A mixer's drive pedestal needs a service door on its end. The opening is 473 mm wide and 756 mm high; use its centre as datum. A sponge strip, 8 mm wide and 3 mm thick, runs round it, 517 × 773 mm over its outside, and must be squeezed to 2 mm when shut. Two 12 mm hinge barrels are at the rear, on a line 264 mm from centre, 260 mm above and below it. A quarter-turn latch with an M19 body, 16 mm across its flats, goes 222 mm to the front and 8 mm down; it holds with the door's outer face 20 mm from the cladding. Inside, a 1.5 kW motor and a worm reducer shed several hundred watts, and the motor's fan needs air. Falling powder must not drop straight in. The door also carries a safety switch's key, welded to its inner face 185 mm to the front and 53 mm down. Build 60 a year.

The door has to stay flat enough to press evenly on a sponge strip, so I fold it as a shallow tray: 516 × 772 mm in 1.52 mm stainless 304, with 18 mm flanges all round. With the outer face 20 mm out, the flange edges stop 2 mm from the cladding, which is the squeeze wanted. The flanges end short of each corner, so they fold without fouling.

For air I punch 28 louvres, in two columns of 14. Each is 80 mm long, stands 6 mm proud and opens downward, so dust falls past it. Together they open about 90 cm². A punch press forms them with the latch hole in one set-up, and they stay well clear of the bends.

The latch hole is 19.2 mm with flats 16.2 mm apart, which stops the body turning when the handle is worked.

CAD program (CadQuery, mm):

```python
"""Right door. Its outer face lies on z = 0, with y up."""

import cadquery as cq

SKIN = 1.52
BEND_R = 2
DOOR_W, DOOR_H, DOOR_DEEP, DOOR_Z, DOOR_GAP = 516, 772, 20, 448, 2
LOUVRE, LOUVRE_PITCH, LOUVRE_COUNT, LOUVRE_Z = (80, 12, 6), (190, 34), (2, 14), 440
LATCH_Y, LATCH_Z, LATCH_HOLE, LATCH_FLATS = -222, 440, 19.2, 16.2


def channel(plane, width, depth):
    """Section of a sheet folded to a U: the web's outside lies on y = 0, the legs point to -y."""
    x, r = width / 2, BEND_R + SKIN
    return (
        cq.Workplane(plane)
        .moveTo(-x, -depth)
        .vLineTo(-r)
        .tangentArcPoint((r, r))
        .hLineTo(x - r)
        .tangentArcPoint((r, -r))
        .vLineTo(-depth)
        .hLineTo(x - SKIN)
        .vLineTo(-r)
        .tangentArcPoint((-BEND_R, BEND_R))
        .hLineTo(r - x)
        .tangentArcPoint((-BEND_R, -BEND_R))
        .vLineTo(-depth)
        .close()
    )


side = 1

length, width, height = LOUVRE
louvre = (
    cq.Workplane("YZ")
    .polyline([(-width / 2, 0), (width / 2, 0), (-width / 2, height)])
    .close()
    .extrude(length / 2, both=True)
    .intersect(
        cq.Workplane("XZ")
        .polyline([
            (-length / 2, 0),
            (length / 2, 0),
            (length / 2 - height, height),
            (height - length / 2, height),
        ])
        .close()
        .extrude(width, both=True)
    )
)
louvres = (
    cq.Workplane("XY", origin=(0, LOUVRE_Z - DOOR_Z, 0))
    .rarray(*LOUVRE_PITCH, *LOUVRE_COUNT)
    .eachpoint(lambda loc: louvre.val().moved(loc), useLocalCoordinates=True)
)

latch = cq.Workplane("XY", origin=(side * LATCH_Y, LATCH_Z - DOOR_Z, 0))
latch_hole = (
    latch.circle(LATCH_HOLE / 2)
    .extrude(-SKIN)
    .intersect(latch.rect(LATCH_FLATS, 2 * LATCH_HOLE).extrude(-SKIN))
)

door = (
    channel("XZ", DOOR_W, DOOR_DEEP - DOOR_GAP)
    .extrude(DOOR_H / 2 - BEND_R - SKIN, both=True)
    .union(
        channel("YZ", DOOR_H, DOOR_DEEP - DOOR_GAP)
        .extrude(DOOR_W / 2 - BEND_R - SKIN, both=True)
    )
    .union(louvres)
    .cut(louvres.translate((0, 0, -SKIN)))
    .cut(latch_hole)
)

result = door
```
